Each robot arm needs a plate with its type and serial number, readable for the arm's whole life; 800 a year. It goes on the painted steel connector panel at the back of the base, which is flat and may not get more holes.

Seen from behind, with y to the right of the panel's middle and z above the mounting face, the free field runs from y −48 to 49 and z 102 to 143. Air unions lie below it, and panel screws with heads of Ø7.6 sit at y ±54, z 132. Four standoffs that carry a circuit board inside are pressed into the panel at y ±26, z 106 and 124; their Ø4.2 ends lie flush with its face.

There is no load. Fitters wipe the panel with a damp cloth, and cable plugs may brush against it.

No new holes are allowed, so the plate is glued on and has none of its own. A printed film would scuff where plugs brush it; 1 mm aluminium 5052 lasts and doesn't rust when wiped. How its text is marked is still to be settled.

It is laser cut, tumbled to take off the burr, and painted. A blank this plain needs no press tool.

The plate is 46 by 25 mm and lies at y 0 to 46, z 114 to 139. That keeps it 4 mm clear of the panel screw's head, and well above the air unions, so both can be undone without lifting its edge. It covers the flush end of one standoff, at y 26, z 124; the circuit board's screw goes in from inside, so it can still be undone. The corners are rounded to R2, because a sharp corner catches the cloth and starts to peel.

The part in CadQuery (millimetres):

```python
"""Type plate, seen from behind: x here is the brief's y, y is the brief's z, and z = 0 lies on the panel's outer face."""

import cadquery as cq

RATING_PLATE_THICKNESS = 1
X0, X1, Y0, Y1, RADIUS = 0, 46, 114, 139, 2

result = (
    cq.Workplane("XY", origin=(X0, Y0, 0))
    .box(X1 - X0, Y1 - Y0, RATING_PLATE_THICKNESS, centered=False)
    .edges("|Z")
    .fillet(RADIUS)
)
```
